- Covers the front, top and rear of a mower's main belt, so that nobody can reach in. Flat side sheets are joined to its edges later.
- Datum: the crankshaft's axis and the belt's middle plane.
- Belt: radius 76.5 mm round the crankshaft, and 91.5 mm round a shaft 475 mm ahead and 48 mm above.
- Width: bearing support and tensioner reach 83 mm outward from the belt's plane, the pulleys' rims 22 mm inward. A second cover takes over 32 mm inward, and needs an M6 thread in this part's top, 20 mm inward and 60 mm ahead.
- Front support: upright face 602.5 mm ahead, with M6 threads 13 mm below the datum, 78 mm outward and 14 mm inward.
- Rear support: deck 135 mm below, with M8 threads 132 mm behind, 74 mm outward and 10 mm inward.
- A hot muffler stands about 53 mm away.
- Load: a broken belt, 0.68 kg at 26.4 m/s.
- 300 a year.

The muffler rules out plastic, so this is one strip of 1.5 mm DC01, lasered and folded. Eight straight runs and seven folds carry it from the front support over both pulleys and down to the deck. Straight runs suit the press brake and give the side sheets plain edges to be welded to.

The strip keeps at least 19 mm from the belt, the closest place being above the front pulley, so a slack belt doesn't slap against it. It is 128 mm wide, from 96 mm outward to 32 mm inward, which clears the machinery and meets the second cover.

At the rear the last fold turns out into a foot on the deck, with two 9 mm holes. The front hangs on two screws through 6.6 mm holes. With these four out, and the second cover off, it lifts away for a belt change. An 8 mm hole in the top takes a weld nut for that cover.

Holding a broken belt, about 240 J, is to be tested.

The part in build123d (millimetres):

```python
"""Belt guard. x points inward, y to the rear, z up.

The crankshaft's axis lies at y = 230, z = 455, and the belt's middle plane at x = -212.
"""

import math
from build123d import *

X, Y, Z = Vector(1, 0, 0), Vector(0, 1, 0), Vector(0, 0, 1)
CLEAR = {3: 3.4, 4: 4.5, 5: 5.5, 6: 6.6, 8: 9, 10: 11, 12: 13.5, 16: 17.5}  # ISO 273
WELD_NUT = {6: (8, 11, 5), 8: (10.5, 14, 6.5)}  # DIN 929: hole, flats, height
M6_NUT_HOLE = WELD_NUT[6][0]
DECK_Z = 320
GUARD_T = 1.5
GUARD_X = (-308, -180)
GUARD = [(-374, 428), (-374, 470), (-340, 612), (-245, 616), (110, 570), (300, 560), (345, 490), (345, DECK_Z + GUARD_T), (378, DECK_Z + GUARD_T)]
GUARD_FOOT_SCREWS = [(-286, 362), (-202, 362)]
GUARD_FRONT_XS, GUARD_FRONT_Z = (-290, -198), 442
CLUTCH_COVER_TAB = (-192, 170)


def at(point, axis=Z, across=None):
    """A place whose z points along the axis."""
    return Location(Plane(point, x_dir=across, z_dir=axis))


def outline(corners, radius=0):
    """A closed outline through (u, v) or (u, v, corner radius)."""
    points, stops = [Vector(*c[:2]) for c in corners], []
    for k, corner in enumerate(corners):
        p, r = points[k], corner[2] if len(corner) > 2 else radius
        a, b = (points[k - 1] - p).normalized(), (points[(k + 1) % len(points)] - p).normalized()
        half = math.radians(a.get_angle(b)) / 2
        if r and half < math.radians(89.9):
            stops.append((p + a * (r / math.tan(half)), p + (a + b).normalized() * (r / math.sin(half) - r), p + b * (r / math.tan(half))))
        else:
            stops.append((p,))
    with BuildSketch() as sketch:
        with BuildLine():
            for here, there in zip(stops, stops[1:] + stops[:1]):
                if len(here) == 3:
                    ThreePointArc(*here)
                if (there[0] - here[-1]).length > 1e-6:
                    Line(here[-1], there[0])
        make_face()
    face = sketch.face()
    return face if face.normal_at().Z > 0 else -face


def strip(points, t, r):
    """The section of a bent sheet: one face runs through the points, the metal lies to their left (t > 0) or right."""
    p = [Vector(*q) for q in points]
    ways = [(b - a).normalized() for a, b in zip(p, p[1:])]
    lefts = [Vector(-w.Y, w.X) for w in ways]
    near, far = [], []
    for k, q in enumerate(p):
        a, b = lefts[max(k - 1, 0)], lefts[min(k, len(ways) - 1)]
        other, turn = q + (a + b) * (t / (1 + a.dot(b))), a.cross(b).Z * t
        radii = (0, 0) if abs(turn) < 1e-9 else (r + abs(t), r) if turn > 0 else (r, r + abs(t))
        near.append((q.X, q.Y, radii[0]))
        far.append((other.X, other.Y, radii[1]))
    return outline(near + far[::-1])


def y_at(a, b, z):
    """Where the line from a to b reaches that height."""
    return a[0] + (b[0] - a[0]) * (z - a[1]) / (b[1] - a[1])


def z_at(a, b, y):
    return y_at(a[::-1], b[::-1], y)


TAB_SEAT = at((*CLUTCH_COVER_TAB, z_at(*GUARD[4:6], CLUTCH_COVER_TAB[1])), X.cross(Vector(0, *GUARD[5]) - Vector(0, *GUARD[4])), X)

with BuildPart() as part:
    with BuildSketch(Plane.YZ.offset(GUARD_X[0])):
        add(strip(GUARD, -GUARD_T, 2))
    extrude(amount=GUARD_X[1] - GUARD_X[0])
    with Locations(*((x, y, DECK_Z) for x, y in GUARD_FOOT_SCREWS)):
        Cylinder(CLEAR[8] / 2, 10, mode=Mode.SUBTRACT)
    with Locations(*(at((x, GUARD[0][0], GUARD_FRONT_Z), Y) for x in GUARD_FRONT_XS)):
        Cylinder(CLEAR[6] / 2, 10, mode=Mode.SUBTRACT)
    with Locations(TAB_SEAT):
        Cylinder(M6_NUT_HOLE / 2, 10, mode=Mode.SUBTRACT)

result = part.part
```
